Body of a servo motor: it carries the stator, sheds 350 W to still air and is sealed to IP65. x in mm runs forwards from the rear end; angles and right (+) are seen from the front.
- End shields at x = 0 and 470; spigots 171.9 (rear) and 156.9 across, 8 long.
- Per end: four M8, radius 96, at 52.5°, 127.5°, 232.5°, 307.5°; 4 mm dowel, radius 91, 225°.
- Stator 160.09 across, x = 122 to 422, enters from the rear; 190 Nm, hot or cold. M8 dog-point screws, coated to lock and seal: three in its notch, 270° at x = 172, 272, 372; one behind its end, 260° at 119.25.
- Machine bolts on the diagonals, radius 107.5, heads 20 across.
- Top, 96 above axis: leads x = 72 to 97, ±18; gasketed plate, M5 at 77±21, ±39.25; M6 earth screw at 62, −2, its lug on bare metal; M4 at 61, −15; 2 mm pins at 381, 449.
- Two M8 lifting eyes; two M4 for a cowl at x = 16, ±85, 65 above axis; 192 square; 2,000 yearly.

Cooling, bolt room and length all run along one axis, so I extrude the section in 6063-T6, saw it, then bore, drill, mill and paint it, with the bores, end faces, threads and earth lug's seat masked. Fins and corner channels come free of machining.

The channels are 31 mm square. Their walls stand 11 mm from each machine bolt's centre, against a 10 mm head radius. Each side keeps a flat 74 mm band, on top for the gasketed plate, with three grooves on either side. The first groove is only 4 mm deep because the plate's M5 screws are tapped into its floor; at 9 mm their drill would break into the bore.

The rear bore is 172 mm, so the stator slides in freely until x = 117, then a taper leads it into its 160 mm seat, where it stops on a 1.5 mm shoulder. That leaves 16 mm of wall round the stator and 10 mm at the rear. The 0.09 mm shrink fit is lost after about 50 K of warming, so the dog-point screws must carry the torque.

The part in CadQuery (millimetres):

```python
"""Housing. The brief's x is z here, from the rear end; x runs to the right and y up, both from the axis. Names that end in _X are places along the length, those in _Y places to the right of the axis."""

import math
import cadquery as cq

SQUARE, HOUSING_L = 192, 470
HALF = SQUARE / 2
BAND, CHANNEL, CHANNEL_R = 37, 65, 10  # half widths of the flat band and of the finned side
GROOVE_W, GROOVE_PITCH, GROOVE_DEPTHS, FIN_R = 4.5, 9.5, (4, 9, 8), 0.8
REAR_BORE, FRONT_BORE, REAR_BORE_L = 172, 157, 117
BOLT_R, BOLT_ANGLES, BOLT_D, BOLT_THREAD = 96, (52.5, 127.5, 232.5, 307.5), 8, 18
DOWEL_D, DOWEL_L, DOWEL_R, DOWEL_ANGLE, DOWEL_OUT = 4, 12, 91, 225, 3.5
LIFT_X, LIFT_Y, LIFT_D, LIFT_THREAD = 117, 83, 8, 14
LIFT_HOLES = [(LIFT_X, -LIFT_Y), (HOUSING_L - LIFT_X, LIFT_Y)]
COWL_X, COWL_Y, COWL_D, COWL_THREAD = 16, 85, 4, 6
OPENING_X, OPENING_L, OPENING_W, OPENING_R = 86, 32, 42, 6.5  # lead opening
EARTH_X, EARTH_Y, EARTH_D, EARTH_THREAD = 62, -2, 6, 12
STACK_X = 122
STACK_L = 300
STATOR_D = 160
LOCK_D = 8
LOCK_L = 16
DOG_D = 5.5
DOG_R = 78
NOTCH_ANGLE = 270
STOP_ANGLE = 260
LOCKS = [(NOTCH_ANGLE, STACK_X + STACK_L * (k + 0.5) / 3) for k in range(3)] + [(STOP_ANGLE, STACK_X - DOG_D / 2)]  # angle and place
WALL_SWITCH_X = 61
WALL_SWITCH_Y = -15
STUD_D = 4
STUD_THREAD = 6.5
BOX_X = 77
BASE_PITCH = 42
BASE_SCREW_Y = BAND + GROOVE_W / 2
BOX_SCREW_D = 5
BOX_HOLE = 5.5
BASE_THREAD = 8
RATING_X = 415
RATING_PITCH = 68
PIN_D = 2
PIN_L = 5
PITCH = {3: 0.5, 4: 0.7, 5: 0.8, 6: 1, 8: 1.25, 10: 1.5, 12: 1.75}


def polar(r, angle):
    return r * math.cos(math.radians(angle)), r * math.sin(math.radians(angle))


def ring_of(r, angles):
    return [polar(r, a) for a in angles]


def grid(dx, dy):
    return [(dx / 2, dy / 2), (-dx / 2, dy / 2), (-dx / 2, -dy / 2), (dx / 2, -dy / 2)]


def turned(corners):
    """A round piece about the z axis from its half section (r, z)."""
    return cq.Workplane("XZ").polyline(corners).close().revolve(360, (0, 0, 0), (0, 1, 0))


def drill_depth(d, thread):
    return thread + 3 * PITCH[d]


def drilled(d, depth, thread_d=0, thread=0):
    """The room of a blind hole below z = 0, with the drill's point and, if tapped, the thread at its major diameter."""
    mouth = [(thread_d / 2, 0), (thread_d / 2, -thread), (d / 2, -thread)] if thread else [(d / 2, 0)]
    return turned([(0, 0), *mouth, (d / 2, -depth), (0, -depth - d / 2 * math.tan(math.radians(20)))])


def tap_drill(d):
    return round(d - PITCH[d] + 0.01, 1)


def tapped(d, thread):
    return drilled(tap_drill(d), drill_depth(d, thread), d, thread)


def holes(hole, points, way):
    """The room of one hole at each point; way is the direction out of the face."""
    return cq.Workplane().newObject([hole.val().moved(cq.Plane(point, normal=way).location) for point in points])


BOLTS, DOWEL = ring_of(BOLT_R, BOLT_ANGLES), polar(DOWEL_R, DOWEL_ANGLE)
BASE_SCREWS = grid(BASE_PITCH, 2 * BASE_SCREW_Y)
RATING_PINS = [(-RATING_PITCH / 2, 0), (RATING_PITCH / 2, 0)]
GROOVE_FLOOR = HALF - GROOVE_DEPTHS[0]
DOWEL_DEPTH = DOWEL_L - DOWEL_OUT
PIN_DEPTH = PIN_L + 1


def reach(edge):
    """How far out an edge lies, square to the sides."""
    return max(abs(edge.Center().x), abs(edge.Center().y))


def extrusion():
    """The extrusion: a flat band on each side, fins beside it, and a channel for the mounting bolts at each corner."""
    body = (
        cq.Workplane("XY")
        .rect(SQUARE, 2 * CHANNEL)
        .extrude(HOUSING_L)
        .union(cq.Workplane("XY").rect(2 * CHANNEL, SQUARE).extrude(HOUSING_L))
        .edges("|Z")
        .filter(lambda e: reach(e) < HALF - 1)
        .fillet(CHANNEL_R)
    )
    for k, depth in enumerate(GROOVE_DEPTHS):
        across = BAND + GROOVE_W / 2 + k * GROOVE_PITCH
        grooves = (
            cq.Workplane("XY")
            .rarray(SQUARE, 2 * across, 2, 2)
            .rect(2 * depth, GROOVE_W)
            .extrude(HOUSING_L)
            .edges("|Z")
            .fillet(1.5)
        )
        body = body.cut(grooves).cut(grooves.rotate((0, 0, 0), (0, 0, 1), 90))
    return body.edges("|Z").filter(lambda e: reach(e) > HALF - 0.1).fillet(FIN_R)


HOUSING_BORE = [(REAR_BORE / 2 + 0.6, 0), (REAR_BORE / 2, 1.5), (REAR_BORE / 2, REAR_BORE_L), (STATOR_D / 2 + 1, REAR_BORE_L + 2), (STATOR_D / 2, STACK_X - 0.5),
                (STATOR_D / 2, STACK_X + STACK_L), (FRONT_BORE / 2, STACK_X + STACK_L), (FRONT_BORE / 2, HOUSING_L - 1.5), (FRONT_BORE / 2 + 0.6, HOUSING_L)]

top = (0, 1, 0)


def top_face():
    """Workplane on the top face; its points are (place along the length, place to the right)."""
    return cq.Workplane("ZX", origin=(0, HALF, 0))


housing = extrusion().cut(turned([(0, 0), *HOUSING_BORE, (0, HOUSING_L)]))
for z, way in ((0, (0, 0, -1)), (HOUSING_L, (0, 0, 1))):
    housing = housing.cut(holes(tapped(BOLT_D, BOLT_THREAD), [(*p, z) for p in BOLTS], way))
    housing = housing.cut(holes(drilled(DOWEL_D, DOWEL_DEPTH + 1.5), [(*DOWEL, z)], way))

housing = housing.cut(
    top_face().center(OPENING_X, 0).rect(OPENING_L, OPENING_W).extrude(-HALF / 2).edges("|Y").fillet(OPENING_R)
)
housing = housing.cut(top_face().center(EARTH_X, EARTH_Y).circle(EARTH_D / 2).extrude(-EARTH_THREAD))
for angle, x in LOCKS:
    lock_plane = cq.Plane((*polar(DOG_R, angle), x), normal=(*polar(1, angle), 0))
    housing = housing.cut(cq.Workplane(lock_plane).circle(LOCK_D / 2).extrude(2 * LOCK_L))

# The base plate's screws stand in the first grooves, which are opened up for them.
housing = housing.cut(
    top_face().pushPoints([(BOX_X + x, y) for x, y in BASE_SCREWS]).circle(BOX_HOLE / 2).extrude(-GROOVE_DEPTHS[0])
)
housing = (
    housing
    .cut(holes(tapped(BOX_SCREW_D, BASE_THREAD), [(y, GROOVE_FLOOR, BOX_X + x) for x, y in BASE_SCREWS], top))
    .cut(holes(tapped(LIFT_D, LIFT_THREAD), [(y, CHANNEL, x) for x, y in LIFT_HOLES], top))
    .cut(holes(tapped(COWL_D, COWL_THREAD), [(y, CHANNEL, COWL_X) for y in (-COWL_Y, COWL_Y)], top))
    .cut(holes(tapped(STUD_D, STUD_THREAD), [(WALL_SWITCH_Y, HALF, WALL_SWITCH_X)], top))
    .cut(holes(drilled(PIN_D, PIN_DEPTH), [(y, HALF, RATING_X + x) for x, y in RATING_PINS], top))
)

result = housing
```
